- End wall of a small ventilator on the curved cab roof of a wooden model locomotive.
- Datum: the roof's highest point, on the centre line.
- Roof: outside radius 40 mm, 1.5 mm thick, with a slot 1.42 mm long and 1.5 mm wide at the crown.
- Side walls: inner faces 7.5 mm to each side, 1.5 mm thick. Each has a slot 1.42 mm high, centred 1.5 mm above the datum.
- Lid: underside 3.5 mm above the datum, 1.5 mm thick. Slots 2.42 mm long are centred 4.5 mm to each side.
- The wall is fitted first, then the sides, then the lid.
- Load: a finger pressing the lid on. No glue, indoor use.
- Two a train, 100,000 a year.

This wall joins the roof, two sides and a lid, so each edge gets tabs for its neighbour. Every slot is 0.08 mm tight on its tab. The wall is 1.5 mm plywood, laser-cut, and 15 mm wide between the sides.

The lower edge is an arc of 39.98 mm radius, so it lies closely on the 40 mm roof. The wall is therefore 3.5 mm high in the middle and 4.2 mm at its ends. One 1.5 mm tab at the crown goes through the roof. A row of tabs along the arc would have to enter the curve at different angles.

One 1.5 mm tab at each end holds a side wall. Two 2.5 mm tabs on top hold the lid; set 4.5 mm out from the centre, they keep it from rocking. The wall is left solid, since it is so low.

The model, in CadQuery:

```python
"""Vent end. The roof's highest point, on the centre line, is at x = 0, y = 68.25."""

import cadquery as cq

T = 1.5  # set to each batch's measured thickness
H = T / 2
SNUG = 0.02  # the wall's lower edge stands this much into the roof
LEAD = 0.25  # chamfer on a tab's tip
PEG = 1.5
KEY = 2.5
BOILER_Z, BOILER_R = 42, 16.5  # the locomotive's boiler; its top only starts the blank below the roof's arc
BOILER_TOP = BOILER_Z + BOILER_R + T
ROOF_Z = 28.25
ROOF_R = 38.5
VENT_Y = 8.25
VENT_PEG_Z = 69.75
VENT_LID_Z = 72.5
VENT_TAB_Y = 4.5


def tabs(way, width, *places):
    """Chamfered tabs that point this way through the plates whose middle plane lies at the places."""
    w = width / 2
    tab = (
        cq.Workplane("XY")
        .polyline([(-H - LEAD, -w), (H - LEAD, -w), (H, LEAD - w), (H, w - LEAD), (H - LEAD, w), (-H - LEAD, w)])
        .close()
        .extrude(T)
        .rotate((0, 0, 0), (0, 0, 1), way)
    )
    result = cq.Workplane("XY")
    for u, v in places:
        result = result.add(tab.translate((u, v, 0)))
    return result.combine()


piece = (
    cq.Workplane("XY", origin=(0, BOILER_TOP, 0))
    .box(2 * (VENT_Y - H), VENT_LID_Z - H - BOILER_TOP, T, centered=(True, False, False))
    .union(tabs(0, PEG, (VENT_Y, VENT_PEG_Z)))
    .union(tabs(180, PEG, (-VENT_Y, VENT_PEG_Z)))
    .union(tabs(90, KEY, (VENT_TAB_Y, VENT_LID_Z), (-VENT_TAB_Y, VENT_LID_Z)))
    .cut(cq.Workplane("XY").center(0, ROOF_Z).circle(ROOF_R + T - SNUG).extrude(T))
    .union(tabs(270, PEG, (0, ROOF_Z + ROOF_R + H)))
)

result = piece
```
